A spectrophotometer sets its wavelength by turning a glass grating, 25 x 25 x 6 mm, through 26.8 degrees about a vertical axis that must lie in the ruled face, with the rulings upright. The part that carries it hangs in a brass bush of 6.00 mm bore and 15 mm length, with the grating's centre 19 mm below the bush's lower face; on top of the bush rests an 11 mm high hub, whose M4 set screw sits 7.5 mm up, on the side 90 degrees anticlockwise, seen from above, from the way the grating faces, and on the hub lies a 2 mm lever with a 6 mm bore. A spring pulls the lever sideways with up to 8 N, play in the bush should be about 0.02 mm, and 3,000 are needed a year for rooms at 5 to 35 °C.

Two things matter here: the ruled face on the axis, and a journal with almost no play. I turn the part from stainless 303, which needs no coating that would upset the fit. The journal is 5.98 mm, so it has 0.02 mm of play in the bush.

The head is 20 mm across. Its lower 20 mm is milled back to a flat 6 mm behind the axis, so a 6 mm grating glued there has its face on the axis. This leaves a backing 4 mm thick and 16 mm wide. The shoulder above meets the grating's top edge and sets the rulings upright.

The head ends 0.25 mm below the bush, which is the end play once the hub is on. A flat 2.4 mm from the axis takes the set screw. It is milled in the same set-up as the seat, because it fixes the lever's angle to the grating, and starts 3 mm above the bush.

The part in CadQuery (millimetres):

```python
"""Grating spindle, upright as it hangs: z is the height above the table, the bush reaches from z = 84 to 99, and the grating faces +X."""

import cadquery as cq

THICK = 2
BEAM_Z = 65
GRATING_SIZE = (6, 25, 25)
SHAFT_D, SHAFT_PLAY, SHAFT_FLAT = 6, 0.02, 2.4
BUSH_L = 15
HUB_T = 11
PIVOT_Z, END_PLAY, SEAT_D, SEAT_L, SPINDLE_FLAT_L = 99, 0.25, 20, 20, 10
ARM_Z = PIVOT_Z + HUB_T
SEAT_Z = BEAM_Z + GRATING_SIZE[2] / 2

BREAK = 0.3  # chamfer on turned ends
JOURNAL = (SHAFT_D - SHAFT_PLAY) / 2
SPINDLE_Z = SEAT_Z - SEAT_L
COLLAR_Z = PIVOT_Z - BUSH_L - END_PLAY
SPINDLE_TOP = ARM_Z + THICK
SPINDLE_PROFILE = [(SEAT_D / 2, SPINDLE_Z), (SEAT_D / 2, COLLAR_Z), (JOURNAL, COLLAR_Z), (JOURNAL, SPINDLE_TOP - BREAK), (JOURNAL - BREAK, SPINDLE_TOP)]

part = (
    cq.Workplane("XZ")
    .polyline([(0, SPINDLE_Z), *SPINDLE_PROFILE, (0, SPINDLE_TOP)])
    .close()
    .revolve(360, (0, 0, 0), (0, 1, 0))
)

# the grating's seat: its face sets the rulings on the axis, its shoulder sets them upright
seat = (
    cq.Workplane("XY", origin=(SEAT_D / 2 - GRATING_SIZE[0], 0, SPINDLE_Z))
    .box(SEAT_D, 2 * SEAT_D, SEAT_L, centered=(True, True, False))
)

# the flat for the hub's set screw clocks the arm to that seat
flat = (
    cq.Workplane("XY", origin=(0, SHAFT_FLAT + SHAFT_D / 2, SPINDLE_TOP - SPINDLE_FLAT_L))
    .box(SHAFT_D, SHAFT_D, SPINDLE_FLAT_L, centered=(True, True, False))
)

result = part.cut(seat).cut(flat)
```
